- This bar ends the travel of a sweeper's litter bin and holds the rubber skirt behind the brush roller. 200 a year.
- Datum: floor, at the front wall of the closed bin.
- It spans two side walls with inner faces 510 mm apart.
- Bin side: a foam buffer, 440 × 12 mm and 10 mm thick when free, is squeezed to about 7 mm against the bin, 63 to 75 mm up.
- Roller side: the skirt and its clamp strip, 6 mm together, hang from five M5 × 12 screws, 56 mm up, at the middle and 110 and 220 mm to each side. Bristles pass 27 mm ahead of the bin wall.
- The lower edge lies level with the walls' edge, at 45 mm. Litter flies over the top, which must stay below 100 mm.
- A bin shoved home presses with 300 N.

Buffer and screws need separate heights on one narrow piece. A flat bar 30 mm high gives both: the screw row 11 mm above its lower edge, and the top 12 mm for the foam. It ends at 75 mm, well under the litter's path.

Its thickness of 6 mm follows from the screws. They pass 6 mm of rubber and strip and have 6 mm left, so they fill the tapped holes and don't poke out toward the bin.

Taken as hinged at the walls, the bar sees 300 × (127.5 - 55) = 22 N m. At the middle hole that is about 145 MPa, below the 235 MPa of the steel, and the welded ends lower it. The bar is sawn to 510 mm, drilled and tapped.

The part in build123d (millimetres):

```python
"""Stop bar, drawn about its own middle, which lies 60 mm above the floor and about 10 mm ahead of the bin's front wall.

x points up, y toward the roller, and z runs along the bar.
"""

from build123d import *

FAR = 1500  # a cut that runs right through
WALL_X = 255
FLOOR_Z = 45
STOP_BAR = (30, 6)
SKIRT_SCREW_Z = 56
FLAP_SCREWS = (-220, -110, 0, 110, 220)
DOWN = (Align.CENTER, Align.CENTER, Align.MAX)
Y = Vector(0, 1, 0)


def facing(point, way, across=None):
    """A place whose z axis points the given way."""
    return Location(Plane(origin=point, z_dir=way, x_dir=across))


def drill(places, diameter, depth=None):
    """Holes in the piece that is being built: down from each place, or right through."""
    with Locations(*places):
        Cylinder(diameter / 2, depth or FAR, align=DOWN if depth else Align.CENTER, mode=Mode.SUBTRACT)


with BuildPart() as bar:
    Box(*STOP_BAR, 2 * WALL_X)
    drill([facing((SKIRT_SCREW_Z - FLOOR_Z - STOP_BAR[0] / 2, 0, x), Y) for x in FLAP_SCREWS], 5)

result = bar.part
```
